- Stiff backbone of a child's prosthetic foot: it joins the ankle mounting to a leaf spring below and props that spring through a stop pad.
- Datum: mounting screw's axis; heights from the sole under the ball.
- Above, at 42.5 mm: a boss with a 28 mm flange. Its hub is 16 mm round, 13 mm across flats that run along the foot, and 4.5 mm long.
- Below, at 31.5 mm: the spring's flat, 36 mm wide. From 8 mm ahead it curves down to a 19 degree slope.
- Two 3 × 6 mm dowel pins, 8.5 mm behind and 7.5 mm to each side, stand 1.5 mm down into the spring.
- A 9.85 mm sleeve passes through on the axis.
- Stop pad: 8.08 × 22.08 mm, centred 38.5 mm ahead, top at 31 mm, held without glue.
- The pad pushes up with 2,300 N for two million cycles, and 4,200 N once. The screw clamps with 12.5 kN.
- Sweat; low mass matters. 2,000 a year.

The stop pad sets the length: the nose ends 45 mm ahead of the screw. At the rear of the nose's pockets, 2,300 N × 14.5 mm gives 33 Nm and about 135 MPa, and 245 MPa at the single overload, before notch effects. That calls for aluminium 7075-T6, milled from flat bar in two set-ups and anodised.

The body is 11 mm deep at the clamp and about 7.5 mm at the nose. Two pockets, 9 mm wide with a 4.2 mm rib between them, take out weight. Their level floor leaves 2.3 mm over the stop pad. Corners of 2 mm radius suit the cutter.

The underside arches up from the nose to a flat pad, 22 mm wide, that bears on the spring. The stop pad's pocket is 8 × 22 mm, so the stop pad presses in by 0.08 mm. The boss's socket is 5 mm deep, 0.5 more than the hub, so the flange takes the clamp force. Its flats leave 0.05 mm of play. Behind the clamp the tail thins to 4 mm, where it carries only the boss's rim.

The part in build123d (millimetres):

```python
"""Keel."""

import functools
import math
from build123d import *

HEEL_HEIGHT = 6
BUILD_HEIGHT = 40
BOSS_TOP = HEEL_HEIGHT + BUILD_HEIGHT
BOSS_T = 3.5
KEEL_T = 11
KEEL_TOP = BOSS_TOP - BOSS_T
SPRING_TOP = KEEL_TOP - KEEL_T
RIM_TOP = BOSS_TOP + 20
HUB_D, HUB_FLATS, HUB_LENGTH = 16, 13, 4.5  # its flats clock the boss in the keel
HUB_BORE = 10
EDGE_BREAK = 0.3
KEEL_W, NOSE_W, NOSE_R = 30, 29, 3
NOSE_X, NOSE_TOP = -45, 35
DROOP_X, SHOULDER_X = -12.5, -14  # where the nose begins to droop, and to narrow
PAD_REAR, PAD_W, PAD_COVE_R = 11.5, 22, 20  # the flat that bears on the spring runs on under the waist, and a cove joins it to the arch
WAIST_X, WAIST_GAP = -11.5, 1  # where its sides come nearest to the spring
WAIST_Z = SPRING_TOP + WAIST_GAP
ARCH_R, LAND_R = 110, 16  # over its whole width the underside is an arch that ends in a round land, level at the nose
LAND_SLOPE = math.degrees(math.asin((WAIST_X - NOSE_X) / (ARCH_R + LAND_R)))
TAIL_X, TAIL_T, TAIL_RISE = 19, 4, 14  # behind the waist the sides rise by so many degrees
POCKET_FRONT, POCKET_REAR, POCKET_W, POCKET_RIB = -43, -22.5, 9, 4.2
POCKET_FLOOR, FLOOR_R = 33.3, 1  # the floor is level, and leaves a web over the stop pad
CORNER_R = 2  # in the pockets and the socket, for the cutter
SOCKET_D, SOCKET_FLATS, SOCKET_DEPTH = HUB_D + 1.5, HUB_FLATS + 0.05, HUB_LENGTH + 0.5  # the boss turns 0.3 degrees at most
PIN_D = 3
PIN_SEAT_D, PIN_SEAT_DEPTH = PIN_D - 0.02, 5.2  # reamed, a press fit
PIN_X = 8.5
PIN_Y = 7.5
PINS = [(PIN_X, PIN_Y), (PIN_X, -PIN_Y)]
STOP_X, STOP_L, STOP_W = -38.5, 8, 22
STOP_SEAT = 31
SPRING_REAR = 27


def keel_plan(inset=0):
    with BuildSketch() as plan:
        with BuildLine():
            half, tail = KEEL_W / 2 - inset, TAIL_X - KEEL_W / 2
            Polyline((tail, half), (SHOULDER_X, half), (NOSE_X + inset, NOSE_W / 2 - inset), (NOSE_X + inset, inset - NOSE_W / 2), (SHOULDER_X, -half), (tail, -half))
            CenterArc((tail, 0), half, -90, 180)
        make_face()
        fillet(plan.vertices().group_by(Axis.X)[0], NOSE_R - inset)
    return plan.sketch


def keel_underside():
    """From the side: the rise of the sides behind the waist, the arch, and the land, to past the nose."""
    with BuildLine() as line:
        rise = Line((PAD_REAR, WAIST_Z + (PAD_REAR - WAIST_X) * math.tan(math.radians(TAIL_RISE))), (WAIST_X, WAIST_Z))
        arch = JernArc(rise @ 1, (-1, 0), ARCH_R, LAND_SLOPE)
        land = JernArc(arch @ 1, arch % 1, LAND_R, -LAND_SLOPE)
        Line(land @ 1, land @ 1 + land % 1)
    return line.wire()


def keel_top(lift=0):
    """The line of the keel's top, from past its tail to past its nose, raised by lift."""
    with BuildLine() as line:
        level = Line((SPRING_REAR, KEEL_TOP + lift), (DROOP_X, KEEL_TOP + lift))
        TangentArc(level @ 1, (NOSE_X - 1, NOSE_TOP + lift), tangent=(-1, 0))
    return line.wire()


def pad_cove():
    """From the side: the arc that leaves the arch and ends level with the pad."""
    slope = math.acos(1 - WAIST_GAP / (ARCH_R - PAD_COVE_R))
    with BuildLine() as line:
        JernArc((WAIST_X - ARCH_R * math.sin(slope), WAIST_Z - ARCH_R * (1 - math.cos(slope))), (math.cos(slope), math.sin(slope)), PAD_COVE_R, -math.degrees(slope))
    return line.edge()


@functools.cache
def keel_blank():
    """The keel without its pockets and holes."""
    plan, top, underside, cove = keel_plan(), keel_top(), keel_underside(), pad_cove()
    with BuildPart() as keel:
        with BuildSketch(Plane.XZ):
            with BuildLine():
                add([top, underside])
                Line(top @ 1, underside @ 1)
                Polyline(underside @ 0, (PAD_REAR, KEEL_TOP - TAIL_T), (SPRING_REAR, KEEL_TOP - TAIL_T), top @ 0)
            make_face()
        extrude(amount=KEEL_W, both=True)
        extrude(plan, RIM_TOP, dir=(0, 0, 1), mode=Mode.INTERSECT)
        with BuildSketch(Plane.XZ):  # the pad
            with BuildLine():
                add(cove)
                Polyline(cove @ 1, (PAD_REAR, SPRING_TOP), (PAD_REAR, KEEL_TOP - 1), (WAIST_X, KEEL_TOP - 1), cove @ 0)
            make_face()
        extrude(amount=PAD_W / 2, both=True)
    return keel.part


def socket_plan():
    with BuildSketch() as plan:
        Circle(SOCKET_D / 2)
        Rectangle(2 * SOCKET_D, SOCKET_FLATS, mode=Mode.INTERSECT)
        fillet([v for v in plan.vertices() if abs(v.Y) > 1], CORNER_R)
    return plan.sketch


def stop_plan(grip=0):
    """The outline of the stop pad's pocket, at its seat, and larger by grip."""
    with BuildSketch(Plane.XY.offset(STOP_SEAT)) as plan, Locations((STOP_X, 0)):
        RectangleRounded(STOP_L + grip, STOP_W + grip, CORNER_R + grip / 2)
    return plan.sketch


blank, socket, stop = keel_blank(), Pos(Z=KEEL_TOP) * socket_plan(), stop_plan()
with BuildPart() as keel:
    add(blank)
    with BuildPart(mode=Mode.SUBTRACT) as pockets:
        with BuildSketch(Plane.XY.offset(POCKET_FLOOR)):
            with GridLocations(0, POCKET_W + POCKET_RIB, 1, 2), Locations((POCKET_REAR, 0)):
                RectangleRounded(POCKET_REAR - POCKET_FRONT, POCKET_W, CORNER_R, align=(Align.MAX, Align.CENTER))
        extrude(amount=2 * KEEL_T)
        fillet([edge for edge in pockets.edges() if edge.bounding_box().max.Z < KEEL_TOP], FLOOR_R)
    extrude(stop, -KEEL_T, mode=Mode.SUBTRACT)
    extrude(socket, SOCKET_DEPTH, dir=(0, 0, -1), mode=Mode.SUBTRACT)
    chamfer(keel.faces().filter_by(Plane.XY).sort_by(Axis.Z)[-1].inner_wires()[0].edges(), EDGE_BREAK)
    with Locations((0, 0, KEEL_TOP)):
        Hole(HUB_BORE / 2)
    with Locations(*[Plane((x, y, SPRING_TOP), z_dir=(0, 0, -1)) for x, y in PINS]):
        CounterSinkHole(PIN_SEAT_D / 2, PIN_SEAT_D / 2 + EDGE_BREAK, PIN_SEAT_DEPTH, 90)

result = keel.part
```
